- Job: an armoured cover, which should look like metal, on the back of a toy robot's left leg. It only decorates.
- Datum: the robot's middle plane, and the lower of two holes in the leg.
- The leg's back is flat and leans 10.6° forward as it rises. It runs from the middle plane to about 25 mm out, where its edge is rounded. Nothing stands beside that edge.
- Two level holes of 2.5 go through the 1.6 wall, 15.7 out, at heights 0 and 7.5.
- The foot's top lies 12.7 below the datum, and the hips begin 14 above it.
- A matching cover sits on the other leg, across the middle plane.
- A child may pull at it with 90 N.
- Quantity: 100,000 a year.

Since the cover only decorates, it should be light, quick to mould and impossible to pick off. It is an ABS shell with a gold finish, 18.1 high and 18.4 wide, bulging 4.6 from the leg. Five ribs 2.5 high, at 3.9 pitch, give the armoured look. A thin flange runs on toward the middle plane.

The back is hollowed 1.5 deep, which leaves about 1.8 of wall between the ribs and 3.1 under them. The rim and flange left for cement cover some 210 mm², so 90 N makes about 0.4 MPa when it pulls evenly. At the ribs' outer ends it also pries, and makes about 1.6 MPa at the cement's edge; a sound cemented joint in bare ABS bears more. Cement on the gold would hold no better than the gold itself, so the back must be masked when the cover is finished.

The ribs reach 9.2 to each side of the pegs, and so end 24.9 out, on the flat of the leg. With 10.3 they would end 26 out, 1 past the flat, and a fingernail would fit under them where the edge is rounded. The designer of the other leg's cover is asked for the same 9.2, so that the two match.

Two pegs locate it. They point level, like the holes, and not square to the leaning face. The mould therefore opens along the pegs, and its parting leans with the leg.

The model, in CadQuery:

```python
"""Left calf cover.

It is drawn as if it sat on the robot's front, and is turned half round the z axis when it is placed.
x = 0 is the robot's middle plane. z counts from the ground, and the lower hole is at z = 39.5.
y = 0 is the seam, the upright plane where the robot's front and back shells meet."""

import math
import cadquery as cq

DRAFT = 1.0
PEG_D = 2.4
LEAD_IN = 0.3  # on the pegs' tips
CALF = [(30.2, 14), (21, 63)]
KNEE_X, KNEE_HALF_WIDTH, KNEE_FLANGE_X = 15.7, 9.2, 3.8  # the ribs end 24.9 out, on the flat of the leg
REAR_KNEE = dict(face=CALF, bottom=34.6, ribs=5, pitch=3.9, bulge=4.6)
KNEE_RIB, KNEE_PEGS_Z = 2.5, (39.5, 47)


def prism(depth, x0, x1, z0, z1, height):
    """A drafted block that grows forward from a depth ahead of the seam."""
    return (
        cq.Workplane("XZ", origin=(0, -depth, 0))
        .moveTo((x0 + x1) / 2, (z0 + z1) / 2)
        .rect(x1 - x0, z1 - z0)
        .extrude(height, taper=DRAFT)
    )


def pin(x, depth, z, d, height, edge, taper):
    """A round peg that points back toward the seam."""
    top = d / 2 - height * math.tan(math.radians(taper))
    cone = cq.Solid.makeCone(d / 2, top, height, cq.Vector(x, -depth, z), cq.Vector(0, 1, 0))
    return cq.Workplane(obj=cone).faces(">Y").edges().fillet(edge)


def depth_at(face, z):
    (d0, z0), (d1, z1) = face
    return d0 + (d1 - d0) * (z - z0) / (z1 - z0)


def knee_bulge(knee, z, half_width, bulge):
    """An elliptic column that leans with the leg's face."""
    foot = z[0] - 1
    height = z[1] - z[0] + 2
    lean = depth_at(knee["face"], 0) - depth_at(knee["face"], 1)
    ellipse = (
        cq.Workplane("XY", origin=(KNEE_X, -depth_at(knee["face"], foot), foot))
        .ellipse(half_width, bulge)
        .val()
    )
    column = cq.Solid.extrudeLinear(ellipse, [], cq.Vector(0, lean * height, height))
    return cq.Workplane(obj=column)


def behind(face, gap=0):
    return (
        cq.Workplane("YZ")
        .polyline([(0, 20), (-depth_at(face, 20) - gap, 20), (-depth_at(face, 65) - gap, 65), (0, 65)])
        .close()
        .extrude(70, both=True)
    )


def knee_cover(knee):
    """A ribbed shell with a flange toward the other leg, and two pegs."""
    low, pitch, bulge = knee["bottom"], knee["pitch"], knee["bulge"]
    top = low + pitch * (knee["ribs"] - 1) + KNEE_RIB

    def course(z0, z1, half_width, out, edge=0):
        start = depth_at(knee["face"], z1) - 0.5
        one = knee_bulge(knee, (z0, z1), half_width, out).intersect(prism(start, 0, 30, z0, z1, 14))
        if edge:
            one = (
                one.edges()
                .filter(lambda e: e.Length() > 2.2 * half_width and e.geomType() != "LINE")
                .fillet(edge)
            )
        return one

    cover = course(low + 0.3, top - 0.3, KNEE_HALF_WIDTH - 1.2, bulge - 1.3)
    for k in range(knee["ribs"]):
        cover = cover.union(course(low + k * pitch, low + k * pitch + KNEE_RIB, KNEE_HALF_WIDTH, bulge, 0.6))

    flange = prism(15, KNEE_FLANGE_X - 0.2, KNEE_X, low + 0.25, top - 0.25, 20)
    cover = cover.union(flange.intersect(behind(knee["face"], 1.3)))

    cover = cover.cut(behind(knee["face"], 0.03))
    cover = cover.cut(course(low + 1.7, top - 1.7, KNEE_HALF_WIDTH - 3.6, bulge - 3.1))

    for z in KNEE_PEGS_Z:
        root = depth_at(knee["face"], z) + bulge - 2.6
        cover = cover.union(pin(KNEE_X, root, z, PEG_D + 0.1, bulge - 0.7, LEAD_IN, taper=0.5))
    return cover


result = knee_cover(REAR_KNEE).mirror("YZ")
```
